A safety laser scanner looks out of a robot's corner. This part roofs it against knocks and dust. Datum: the scanner's axis and its mounting level; x is the way it looks.

- Scanner head: 98 mm across, top 63 mm up. Its beam needs everything below 50 mm free.
- Support: a 3 mm steel strut behind the head, leaning 14° forward; its front face is at x = −62 at 50 mm height. Two M4 screws from behind, 60 mm up, at 14 and 34 mm to one side.
- The deck's front edge passes as an upright face 81 mm from the axis, its normal 30° off straight back.
- Trolley beds pass 93 mm above the datum.
- People lean on it; the strut alone should not take that.
- One shape for both ends of the robot; 600 a year.

A round, closed cap with pads inside is a moulding, and 600 a year carry a simple tool. PC-ABS is tough enough for knocks. The wall is 3 mm, and the sides lean by 1.2° to leave the mould.

The cap has a radius of 89 mm and runs from 53 to 74 mm, above the beam and 19 mm under the trolleys. Its back leans by 14° so that it lies flat on the strut. Both back corners are cut at 33°, which leaves nearly 3 mm to the deck's front edge and keeps the outside symmetrical.

Two pads double the wall behind the screws to 6 mm, with 5 mm holes for threaded inserts. These run across the tool's opening, so they are drilled after moulding.

A ring of about 59 mm diameter hangs inside, 2 mm above the scanner's head. When someone leans on the hood, it bends that far and then rests on the scanner. The front rim, farther from the strut than the ring, then dips about 2.6 mm (2 × 118 / 92). From 50 mm it would dip into the beam's space by all of that, so the rim lies at 53 mm and stays 0.4 mm above the beam.

The part in FreeCAD (millimetres):

```python
"""Hood."""

import FreeCAD as App
import Part
from FreeCAD import Vector
from math import cos, radians, sin, tan

SIDES = (-1, 1)
BOX_T = 3
SCANNER_BACK = -72
SCANNER_TOP = 63
COLLAR_R = 89
COLLAR_CENTRE = -33
HOOD_T = 3
DRAFT = 0.6
HOOD_CORNER, HOOD_CUT = (-64, 46), 33
HOOD_Z, STRUT_FOOT, STRUT_LEAN, HOOD_SCREWS, HOOD_SCREW_UP = (53, 74), 10, 14, (-14, -34), 52  # leant on, the rim dips 2.6 and stays above the beam's 50
Y = Vector(0, 1, 0)
Z = Vector(0, 0, 1)


def outline(*corners):
    """A closed outline through corners (u, v)."""
    points = [Vector(u, v, 0) for u, v in corners]
    return Part.Face(Part.makePolygon(points + points[:1]))


def beyond(place, offset):
    """A block that fills the space past the place's xy plane, moved by offset along its z."""
    size = 600
    block = Part.makeBox(size, size, size, Vector(-size / 2, -size / 2, offset))
    return block.transformed(place.toMatrix())


STRUT = App.Placement(
    Vector(SCANNER_BACK - BOX_T / 2, 0, STRUT_FOOT),
    App.Rotation(
        Y,
        Vector(sin(radians(STRUT_LEAN)), 0, cos(radians(STRUT_LEAN))),
        Vector(cos(radians(STRUT_LEAN)), 0, -sin(radians(STRUT_LEAN))),
        "ZXY",
    ),
)


def hood_body(inset=0):
    low, top = HOOD_Z
    height, slope = top - low - inset, tan(radians(2 * DRAFT))
    centre = Vector(COLLAR_CENTRE, 0, low)
    body = Part.makeCone(COLLAR_R - inset, COLLAR_R - inset - height * slope, height, centre)
    body = body.rotated(centre, Z, 180)  # the seam goes to the back, where it is cut away
    for s in SIDES:  # its corners clear the deck's front edge
        way = Vector(cos(radians(HOOD_CUT)), -s * sin(radians(HOOD_CUT)), -slope)
        corner = App.Placement(Vector(HOOD_CORNER[0], s * HOOD_CORNER[1], low), App.Rotation(Z, way))
        body = body.common(beyond(corner, inset))
    body = body.common(beyond(STRUT, BOX_T / 2 + inset)).Solids[0]  # its back leans with the strut
    if inset:  # a ring inside lands on the scanner when the hood is leant on
        foot = Vector(0, 0, SCANNER_TOP + 2)
        ring_height = top - inset - foot.z
        ring = Part.makeCone(30.4, 30.6, ring_height, foot).cut(Part.makeCone(28.6, 28.4, ring_height, foot))
        body = body.cut(ring)
        for y in HOOD_SCREWS:  # pads for the threaded inserts
            pad = outline((y - 4.7, 30), (y + 4.7, 30), (y + 5.4, 75), (y - 5.4, 75)).extrude(Vector(0, 0, BOX_T / 2 + 2 * HOOD_T))
            body = body.cut(pad.transformed(STRUT.toMatrix()))
    else:
        body = body.makeFillet(2, [e for e in body.Edges if e.CenterOfMass.z > top - 0.01])
    return body


def hood_shell():
    return hood_body().cut(hood_body(HOOD_T))


hood = hood_shell()
for y in HOOD_SCREWS:
    hole = Part.makeCylinder(5 / 2, 2 * HOOD_T, Vector(y, HOOD_SCREW_UP, BOX_T / 2))
    hood = hood.cut(hole.transformed(STRUT.toMatrix()))

result = hood
Part.show(result)
```
